This part hangs from a base plate and holds both bearings of a laboratory shaker's crank. The datum is the plate's underside, on the crank's axis.

- Plate: 2.5 mm thick, with a 30 mm bore that centres it, and three 3.4 mm holes on a 38 mm circle.
- Upper bearing: a 6000 (10 × 26 × 8 mm), its top level with the plate's top. It is fitted free of end load.
- Lower bearing: a 608 (8 × 22 × 7 mm), its underside 21 mm below the datum. It locates the shaft both ways.
- A 12 mm washer turns below the 608.
- Load, turning with the crank: 90 N sideways, 32.5 mm up, with 60 N down, 10 mm off the axis; or 30 N of lift. Up to 200 rpm for 20,000 hours.
- Case ribs 17 mm off the axis reach to 22 mm below the datum.
- 9,000 a year.

Two bearings and a plate bore must share one axis, so this is a turned part. Spigot and both seats are cut in one chucking, from 6061 aluminium bar.

The sideways load acts 50 mm above the middle of the 608, and the bearings' middles are 16 mm apart. The 6000 therefore takes (90 × 50 + 60 × 10) / 16 = 319 N. Spread over its 26 × 8 mm seat that is only 1.5 MPa, so the 2 mm wall left inside the spigot is enough.

The load turns with the crank and would make a loose outer ring creep. Both seats are therefore 0.01 mm under the bearing size. The bore steps down, so both bearings go in from above.

A 2 mm lip under the 608, open to 18 mm for the washer, carries the weight, and a circlip takes the lift. A flange 6 mm thick gives the three M3 screws their thread.

CAD program (OpenSCAD, mm):

```openscad
// Lower housing.

$fn = 96;

PLATE_T = 2.5;
RACE_D = 22;
RACE_W = 7;
TOP_D = 26;
TOP_W = 8;
SEAT_FIT = 0.01;
GROOVE_D = 23;  // for circlip DIN 472 22 x 1
GROOVE_W = 1.1;
WELL_DEPTH = 21;
CUP_D = 30;
CUP_LIP = 2;
RELIEF_D = 18;
CUP_FLANGE = [45, 6];  // diameter, thickness
CUP_PCD = 38;
LEAD_IN = 0.3;
SPIGOT_D = CUP_D - 0.03;  // centres each housing in a bore of its plate
SCREW_D = 3;
eps = 0.01;

// A bearing's seat as [radius, z], from its lead-in to its floor.
function seat(d, mouth, floor) =
    let (r = (d - SEAT_FIT) / 2)
    [[r + LEAD_IN, mouth], [r, mouth - 2 * LEAD_IN], [r, floor]];

LOWER_BORE = concat(
    seat(TOP_D, PLATE_T, PLATE_T - TOP_W),
    [[(RACE_D - SEAT_FIT) / 2 + LEAD_IN, PLATE_T - TOP_W]],
    seat(RACE_D, PLATE_T + RACE_W - WELL_DEPTH, -WELL_DEPTH)
);

module cup(bore) {
    floor = -WELL_DEPTH;
    spigot = SPIGOT_D / 2;
    flange = CUP_FLANGE[0];
    thickness = CUP_FLANGE[1];

    difference() {
        rotate_extrude()
            polygon(concat(bore, [
                [RELIEF_D / 2, floor],
                [RELIEF_D / 2, floor - CUP_LIP],
                [CUP_D / 2, floor - CUP_LIP],
                [CUP_D / 2, -thickness],
                [flange / 2, -thickness],
                [flange / 2, 0],
                [spigot, 0],
                [spigot, PLATE_T - LEAD_IN],
                [spigot - LEAD_IN, PLATE_T]
            ]));

        translate([0, 0, floor + RACE_W])
            cylinder(d = GROOVE_D, h = GROOVE_W);

        for (a = [90, 210, 330])
            rotate([0, 0, a])
                translate([CUP_PCD / 2, 0, -thickness - eps])
                    cylinder(d = SCREW_D, h = thickness + 2 * eps);
    }
}

cup(LOWER_BORE);
```
